- Covers a servo motor's encoder and carries its cable socket; IP67, oil, about 90 °C, reopened for repair. 60,000 a year. If the maker needs a mould, it may have one side action at most.
- Datum: rear bracket face, shaft axis. Gaskets fill 0.7 mm at both ends; lid at 22.2 mm, its inside domed 3.4 mm higher within 24 mm of the axis.
- Encoder inside: 62 mm across to 5.8 mm, then 50 mm across to 20.5 mm, with three ears out to 31 mm radius at 30°, 150° and 270° from +x; only its wire connector stands higher, to 23.1 mm.
- Bracket: M2.5 threads at (20.2, 35.1) and quarter turns; 3.3 mm peg holes 35.4 mm out on both axes; M4 heads, 8 mm washers, 4.5 mm high at (35.1, 21.1) and quarter turns.
- Lid screws M2.5: (35.1, 21.1), (-35.1, -21.1), (21.1, -35.1), (-5.5, 35.1); one shared with the bracket at (-35.1, 20.2).
- Socket faces +y at x -15.7, 15.9 mm along: body 9.2 x 7.2 x 14.8 mm, top within 62 mm of the axis; plug screws M2, 16 x 8 mm apart.
- M5 drivers pass at (±31.8, ±31.8).

Only the socket faces sideways; everything else can draw along the shaft. So I mould the cover in PBT-GF30 V0, parted at the front gasket face, with a single slide for the socket's turret.

The turret rises to 49 mm and swallows 9 mm of the socket, whose top then ends near 55 mm. Its pocket has 0.3 mm all round for sealant at the mouth and 0.2 mm at the floor, and a ledge round the wire window stops the socket.

Three corners step down to 5.1 mm feet for short screws. The fourth stays full height, and one long screw there clamps lid and cover together. Reliefs 8.5 mm deep clear the M4 heads from outside the sealed room, and three of the lid's screw bosses stand behind them.

Pads 0.7 mm high at every screw set the gaskets' squeeze. Pegs centre the cover and hold both gaskets. The lid's four short screws and the plug's screws go into brass inserts, which survive repeated opening. The turret is 22 mm wide and 16.3 mm along the shaft, and the slope at its front takes only 2.5 mm of that, so at least 1.3 mm of plastic stands outside the plug's inserts, about what M2 wants. In a turret 20.8 mm wide only 0.8 mm would stand there, and it might bulge or split. Walls are 2.6 mm in front and 2.2 mm behind, thinning to 2 mm at the lid, with 0.6° of draft.

The part in CadQuery (millimetres):

```python
"""Encoder housing. z = 0 is the face that presses its front gasket, 0.7 mm behind the bracket's face; +z points to the lid."""

import math
import cadquery as cq

FRAME = 80
HALF = FRAME / 2
SCREW_LOBE, SCREW_LOBE_R = 26.2, 4.5  # the lobe that takes a bracket screw
PLAIN_LOBE, PLAIN_LOBE_R = 24.5, 4
HOLLOW_R = 7.5
SCREW_CIRCLE, SCREW_ANGLE = 82, 31  # bracket screws, and the lid screws behind them
MOULD_DRAFT, SHUT_OFF_DRAFT = 0.6, 3  # the second where steel shuts on steel
GASKET_GAP = 0.7
PAD_R = 2.7
DOWEL_LEAD = 0.3
COVER_L = 20.8
FOOT_T = 5.1
FOOT_SCREW = (20.2, 35.1)
STEP_WALL, STEP_FLOOR, STEP_R, STEP_EDGE_R = 15.2, 31.5, 3.5, 1.5
RELIEF_R, RELIEF_L = 5.5, 8.5
FRONT_WALL, REAR_WALL, ROOM_SPLIT, ROOM_BEVEL, INSERT_BOSS_R = 2.6, 2.2, 11, 5.4, 4.6
FOOT_HOLE, THROUGH_HOLE, THROUGH_BOSS = 3.2, 3.5, 2.3  # the boss is so much thicker than the wall
TURRET_QUARTER = 1  # here the plain lobe stands full height for a through screw, and the lid screw moves aside for the wires
TOP_LID_SCREW = -5.5
TURRET_X, TURRET_W, TURRET_FROM, TURRET_L, TURRET_FOOT, TURRET_TOP, TURRET_R = -15.7, 22, 5.9, 16.3, 35.6, 49, 1.8
TURRET_SLOPE_L, TURRET_SLOPE_H = 2.5, 5  # leaves 1.3 of plastic in front of the plug's inserts, as the turret's size does on their other sides
TURRET_AXIS, TURRET_INSERTS = 15.2, (16, 8)  # for the screws of a JAE JN6 plug
TURRET_PLAY, TURRET_WINDOW = 0.3, (7.8, 5)  # the receptacle is bedded in sealant all round, and stands on the window's ledge
COVER_PEG_AT, COVER_PEG_D, COVER_PEG_RIB = 35.4, 3, 3.6  # pegs on ribs hold both gaskets, and the front ones centre the cover
COVER_PEG_L = 2.2
LID_PEG_L = 0.6
LID_INSERT, TURRET_INSERT = (2.5, 4), (2, 4)
ENCODER_SHROUD = (9.2, 7.2, 5.8)


def polar(radius, angle):
    return radius * math.cos(math.radians(angle)), radius * math.sin(math.radians(angle))


def pinwheel(*points):
    """The points of one quarter, repeated every 90 degrees. A third number, a corner's radius, goes along."""
    turns = ((1, 0), (0, 1), (-1, 0), (0, -1))
    return [(c * x - s * y, s * x + c * y, *rest) for c, s in turns for x, y, *rest in points]


SCREW_X, SCREW_Y = polar(SCREW_CIRCLE / 2, SCREW_ANGLE)
BRACKET_SCREWS = pinwheel((SCREW_X, SCREW_Y))
THROUGH_SCREW = pinwheel(FOOT_SCREW)[TURRET_QUARTER]
FOOT_SCREWS = [p for p in pinwheel(FOOT_SCREW) if p != THROUGH_SCREW]
LID_SCREWS = [(TOP_LID_SCREW, SCREW_X) if k == TURRET_QUARTER else p for k, p in enumerate(BRACKET_SCREWS)]
COVER_PEGS = pinwheel((COVER_PEG_AT, 0))
LID_PEGS = [p for k, p in enumerate(COVER_PEGS) if k != TURRET_QUARTER]


def quarters(usual, special):
    """The corners of three usual quarters and of the turret's special one."""
    corners = []
    for k in range(4):
        quarter = special if k == TURRET_QUARTER else usual
        corners += pinwheel(*quarter)[k * len(quarter):][:len(quarter)]
    return corners


def facing_up(x, y, z):
    """A plane that looks toward the socket's side; its own y points to the bracket."""
    return cq.Plane(origin=(x, y, z), xDir=(1, 0, 0), normal=(0, 1, 0))


def rounded(corners, z=0, inset=0):
    """A polygon of corners (x, y, radius), counterclockwise, with its sides moved in by inset."""
    up = cq.Vector(0, 0, 1)
    points = [cq.Vector(x, y, z) for x, y, _ in corners]
    arcs = []
    for before, point, after, corner in zip(points[-1:] + points, points, points[1:] + points[:1], corners):
        n1, n2 = up.cross(point - before).normalized(), up.cross(after - point).normalized()
        middle = (n1 + n2).normalized()
        r = math.copysign(corner[2], n1.cross(n2).z)  # negative in a hollow corner
        centre = point + middle * (r / middle.dot(n1))
        arcs.append([centre - n * (r - inset) for n in (n1, middle, n2)])
    edges = []
    for last, arc in zip(arcs[-1:] + arcs, arcs):
        if (arc[0] - last[2]).Length > 1e-6:
            edges.append(cq.Edge.makeLine(last[2], arc[0]))
        edges.append(cq.Edge.makeThreePointArc(*arc))
    return cq.Wire.assembleEdges(edges)


def rectangle(width, length, radius):
    x, y = width / 2, length / 2
    return [(-x, -y, radius), (x, -y, radius), (x, y, radius), (-x, y, radius)]


def prism(corners, z, height):
    return cq.Workplane(obj=rounded(corners, z)).toPending().extrude(height)


def drafted(corners, wide, narrow, angle):
    """A prism with draft: the outline lies at the height wide, and its walls lean in toward the height narrow."""
    sections = [rounded(corners, wide), rounded(corners, narrow, lean(abs(narrow - wide), angle))]
    return cq.Workplane(obj=cq.Solid.makeLoft(sections, True))


def turned(*corners):
    """A solid of revolution about Z through corners (radius, z)."""
    return cq.Workplane("XZ").polyline(corners).close().revolve(360, (0, 0, 0), (0, 1, 0))


def peg(d, wide, narrow, angle=MOULD_DRAFT):
    """A round boss or core pin, d across at the height wide."""
    return turned((0, wide), (d / 2, wide), (d / 2 - lean(abs(narrow - wide), angle), narrow), (0, narrow))


def guide(d, root, tip, lead=DOWEL_LEAD):
    """A moulded dowel with a bevelled tip."""
    r, back = d / 2 - lean(abs(tip - root), MOULD_DRAFT), math.copysign(1.5 * lead, root - tip)
    return turned((0, root), (d / 2, root), (r, tip + back), (r - lead, tip), (0, tip))


def lean(depth, angle):
    return depth * math.tan(math.radians(angle))


def around(body):
    """The body in each of the four quarters."""
    return [body.rotate((0, 0, 0), (0, 0, 1), 90 * k) for k in range(4)]


FRAME_QUARTER = [(HALF, SCREW_LOBE, SCREW_LOBE_R), (PLAIN_LOBE, SCREW_LOBE, HOLLOW_R), (PLAIN_LOBE, HALF, PLAIN_LOBE_R)]


def frame_outline():
    return pinwheel(*FRAME_QUARTER)


def stepped_outline():
    """The frame's section with a step for each foot screw: the encoder housing above its feet."""
    # the step's rounded edge runs straight into the hollow; their common tangent gives the corners of both
    reach = HOLLOW_R + STEP_EDGE_R
    rise = SCREW_LOBE + HOLLOW_R - (STEP_FLOOR - STEP_EDGE_R)
    run = math.sqrt(reach**2 - rise**2)
    x = PLAIN_LOBE + HOLLOW_R - run * HOLLOW_R / reach
    y = SCREW_LOBE + HOLLOW_R - rise * HOLLOW_R / reach
    step = [
        (HALF, SCREW_LOBE, SCREW_LOBE_R),
        (x + (y - SCREW_LOBE) * rise / run, SCREW_LOBE, HOLLOW_R),
        (x + (y - STEP_FLOOR) * rise / run, STEP_FLOOR, STEP_EDGE_R),
        (STEP_WALL, STEP_FLOOR, STEP_R),
        (STEP_WALL, HALF, STEP_EDGE_R),
    ]
    return quarters(step, FRAME_QUARTER)


def corner_outline(screw, radius):
    """The corner of a lobe, from radius inside its screw out past the rim."""
    x, y, far = screw[0] - radius, screw[1] - radius, HALF + 3
    return [(x, y, radius), (far, y, 1), (far, far, 1), (x, far, 1)]


def foot_pads():
    frame = prism(frame_outline(), -GASKET_GAP, GASKET_GAP)
    return [frame.intersect(pad) for pad in around(prism(corner_outline(FOOT_SCREW, PAD_R), -GASKET_GAP, GASKET_GAP))]


def lid_pads():
    """The pads in the four corners; the top screw's is made apart."""
    usual, special = (around(prism(corner_outline(screw, PAD_R), COVER_L, GASKET_GAP)) for screw in (BRACKET_SCREWS[0], FOOT_SCREW))
    return [special[k] if k == TURRET_QUARTER else usual[k] for k in range(4)]


def room_outline(wall, boss_r, at_lid=False):
    """The inside of the encoder housing: one wall in from the outside, and boss_r round each lobe's screw."""
    flat, lobe, x, y = HALF - wall, SCREW_LOBE - wall, SCREW_X - boss_r, SCREW_Y - boss_r
    hollow, bevel = (PLAIN_LOBE - wall, STEP_FLOOR - wall, 1), [(PLAIN_LOBE + ROOM_BEVEL - wall, lobe, 1)] if at_lid else []
    screw_lobe = [(flat, y, 1), (x, y, boss_r), (x, lobe, 1), *bevel]
    step = [hollow, (STEP_WALL - wall, STEP_FLOOR - wall, STEP_R + wall), (STEP_WALL - wall, flat, 1)]
    # the top screw's boss, as it lies before its quarter is turned
    low, high = -TOP_LID_SCREW - boss_r, -TOP_LID_SCREW + boss_r
    top_screw = [(flat, low, 0.8), (x, low, boss_r), (x, high, boss_r), (flat, high, 0.8)]
    x, y = (v - wall - THROUGH_BOSS for v in FOOT_SCREW)
    tall = [hollow, (hollow[0], y, 0.8), (x, y, wall + THROUGH_BOSS), (x, flat, 1)]
    special = [*top_screw, (flat, lobe, 2), *bevel] if at_lid else screw_lobe
    return quarters(screw_lobe + step, special + tall)


def cover_reliefs():
    """Room for the heads of the bracket screws."""
    return around(drafted(corner_outline(BRACKET_SCREWS[0], RELIEF_R), 0, RELIEF_L, SHUT_OFF_DRAFT))


def ribbed(room, places, wide):
    """A room of the cover, less what stands round the pegs: for each a finger that reaches out from it past the rim."""
    r, far = COVER_PEG_RIB / 2, HALF + 3
    finger = [(COVER_PEG_AT - r, -r, r), (far, -r, 1), (far, r, 1), (COVER_PEG_AT - r, r, r)]
    rib = drafted(finger, wide, ROOM_SPLIT, -MOULD_DRAFT)
    for x, y in places:
        room = room.cut(rib.rotate((0, 0, 0), (0, 0, 1), math.degrees(math.atan2(y, x))))
    return room


def cover_front_room():
    room = drafted(room_outline(FRONT_WALL, RELIEF_R + FRONT_WALL), 0, ROOM_SPLIT, MOULD_DRAFT)
    return ribbed(room, COVER_PEGS, 0)


def cover_rear_room():
    room = drafted(room_outline(REAR_WALL, INSERT_BOSS_R, at_lid=True), COVER_L, ROOM_SPLIT, MOULD_DRAFT)
    return ribbed(room, LID_PEGS, COVER_L)


def turret_cores():
    """The receptacle's pocket, its window to the inside, and the holes of the four inserts."""
    floor, pin = HALF - TURRET_TOP, peg(TURRET_INSERT[0] + 1, 0, -TURRET_INSERT[1] - 3)
    pocket = rectangle(*[size + 2 * TURRET_PLAY for size in ENCODER_SHROUD[:2]], 0.6)
    window = rectangle(*TURRET_WINDOW, 0.8)
    cores = [drafted(pocket, 0, floor, MOULD_DRAFT), drafted(window, floor, floor - REAR_WALL - 0.5, MOULD_DRAFT)]
    dx, dy = (size / 2 for size in TURRET_INSERTS)
    cores += [pin.translate((x, y, 0)) for x in (-dx, dx) for y in (-dy, dy)]
    place = cq.Location(facing_up(TURRET_X, TURRET_TOP, TURRET_AXIS))
    return [cq.Workplane(obj=core.val().moved(place)) for core in cores]


def make_turret():
    plan = rectangle(TURRET_W, TURRET_L, TURRET_R)
    place = cq.Location(facing_up(TURRET_X, 0, TURRET_FROM + TURRET_L / 2))
    turret = cq.Workplane(obj=drafted(plan, TURRET_FOOT, TURRET_TOP, MOULD_DRAFT).val().moved(place))
    slope = (
        cq.Workplane("YZ")
        .polyline([(TURRET_TOP - TURRET_SLOPE_H, TURRET_FROM), (TURRET_TOP, TURRET_FROM), (TURRET_TOP, TURRET_FROM + TURRET_SLOPE_L)])
        .close()
        .extrude(-HALF)
    )
    # room for the lid's edge and its gasket
    lid_edge = cq.Workplane("YZ", origin=(0, 0, COVER_L)).rect(HALF + 0.2, TURRET_L, centered=False).extrude(-HALF)
    return turret.cut(slope).cut(lid_edge)


def make_encoder_housing():
    top = COVER_L + GASKET_GAP
    cover = drafted(stepped_outline(), 0, top, MOULD_DRAFT).union(drafted(frame_outline(), 0, FOOT_T, MOULD_DRAFT))

    gap = cq.Workplane(origin=(0, 0, COVER_L)).circle(FRAME).extrude(GASKET_GAP)
    for pad in lid_pads():
        gap = gap.cut(pad)
    gap = gap.cut(cq.Workplane(origin=(*LID_SCREWS[TURRET_QUARTER], COVER_L)).circle(PAD_R).extrude(GASKET_GAP))
    cover = cover.cut(gap)
    for pad in foot_pads():
        cover = cover.union(pad)

    cover = cover.union(make_turret()).cut(cover_front_room()).cut(cover_rear_room())
    for x, y in COVER_PEGS:
        cover = cover.union(guide(COVER_PEG_D, 0, -COVER_PEG_L).translate((x, y, 0)))
    for x, y in LID_PEGS:
        cover = cover.union(guide(COVER_PEG_D, COVER_L, COVER_L + LID_PEG_L).translate((x, y, 0)))

    for core in cover_reliefs() + turret_cores():
        cover = cover.cut(core)
    for x, y in FOOT_SCREWS:
        cover = cover.cut(peg(FOOT_HOLE, FOOT_T, -GASKET_GAP).translate((x, y, 0)))
    cover = cover.cut(peg(THROUGH_HOLE, top, -GASKET_GAP).translate((*THROUGH_SCREW, 0)))
    for x, y in LID_SCREWS:
        cover = cover.cut(peg(LID_INSERT[0] + 1, top, ROOM_SPLIT + 1.5).translate((x, y, 0)))
    return cover


result = make_encoder_housing()
```
